- Middle piece of a three-part cable clamp at the entry of a connector box; it lies between two rows of cables.
- Datum: the middle of the box's jaw face, x = 0; y across, z = 0 at the clamp's lower edge.
- First row, against the jaw at x = 0: three 4.8 mm cables at y = −9.3, −3.1 and 3.1.
- Second row, against the outer cap at x = 6.5: three more at the same places, and a 3.8 mm lead at y = 9.3.
- The cables run along z. Jaw and cap are 9 mm high and have matching half grooves.
- Two M3 screws pass along x at y = ±15, z = 4.5, and pull the stack shut.
- The hood's opening around it is 38.6 mm wide.
- Every cable must bear a 50 N pull without damage to its sheath.
- Production: 60 a year.

Each cable gets its own groove, so a thick sheath cannot leave its neighbour loose. The bar is 38 × 6.5 × 9 mm, with three half grooves on one face and four on the other.

A groove is 0.2 mm wider than its cable, and two ribs, each 1.2 mm wide, do the gripping. With the opposite ribs they squeeze the sheath to 80% of its diameter: 4.8 mm becomes 3.84 mm. The pull of 50 N is to be tested on every cable. Small bell mouths at both ends keep edges off the sheath.

Grooves on the two faces lie back to back and leave a web of 1.5 mm. It is pressed from both sides at once, so it hardly bends. The 3.4 mm screw holes lie outside the cables.

PA12 is tough enough for the ribs, and powder printing makes ribs inside grooves without tooling.

CAD program (CadQuery, mm):

```python
"""Clamp bar. Here the jaw's face lies at x = 10.5 and the clamp's lower edge at z = 14.5; the brief counts both from 0."""

import cadquery as cq

LEAD_IN = 0.5
PIN_EDGE = 0.3
CABLE_D = 4.8
M3_CLEAR = 3.4
SENSOR_CABLE_D = 3.8
BOX_CORNER = 2
CLAMP_ROWS = (10.5, 17)
CLAMP_W = 38
CLAMP_Z = 14.5
CLAMP_H = 9
CLAMP_PITCH = 6.2
CLAMP_SCREW_PITCH = 30
GRIP, GRIP_ROOM, GRIP_RIB_W, GRIP_RIBS = 0.8, 0.2, 1.2, (4.5, 7)  # the ribs squeeze each sheath to this share of its diameter
SIDES = (-1, 1)
CLAMP_SCREWS = [(s * CLAMP_SCREW_PITCH / 2, CLAMP_Z + CLAMP_H / 2) for s in SIDES]
GROOVES = [(x, (k - 1.5) * CLAMP_PITCH, CABLE_D) for k in range(3) for x in CLAMP_ROWS] + [(CLAMP_ROWS[1], 1.5 * CLAMP_PITCH, SENSOR_CABLE_D)]


def turned(*profile):
    """A round piece, from the (diameter, z) corners of its half section."""
    return (
        cq.Workplane("XZ")
        .polyline([(d / 2, z) for d, z in profile])
        .close()
        .revolve(360, (0, 0, 0), (0, 1, 0))
    )


def bore_profile(d, z0, z1, lead=LEAD_IN):
    """A bore with a lead-in at both mouths, from the top down."""
    return (d + 2 * lead, z1), (d, z1 - lead), (d, z0 + lead), (d + 2 * lead, z0)


def cable_groove(d):
    """The room for one cable in the shut clamp: a bore with bell mouths, narrowed by two ribs on each side."""
    ribs = (
        cq.Workplane("XY")
        .pushPoints([(s * (GRIP + 1) * d / 2, 0, z) for s in SIDES for z in GRIP_RIBS])
        .box(d, 2 * d, GRIP_RIB_W)
    )
    return turned((0, 0), (0, CLAMP_H), *bore_profile(d + GRIP_ROOM, 0, CLAMP_H, PIN_EDGE)).cut(ribs)


def clamp_jaw(start, end, hole):
    """What lies of the cable clamp between two values of x."""
    jaw = (
        cq.Workplane("XY", origin=(start, 0, CLAMP_Z))
        .box(end - start, CLAMP_W, CLAMP_H, centered=(False, True, False))
        .edges("|X and >Z")
        .fillet(BOX_CORNER)
    )
    for x, y, d in GROOVES:
        jaw = jaw.cut(cable_groove(d).translate((x, y, CLAMP_Z)))
    screws = (
        cq.Workplane("YZ", origin=(start, 0, 0))
        .pushPoints(CLAMP_SCREWS)
        .circle(hole / 2)
        .extrude(end - start)
    )
    return jaw.cut(screws)


result = clamp_jaw(*CLAMP_ROWS, M3_CLEAR)
```
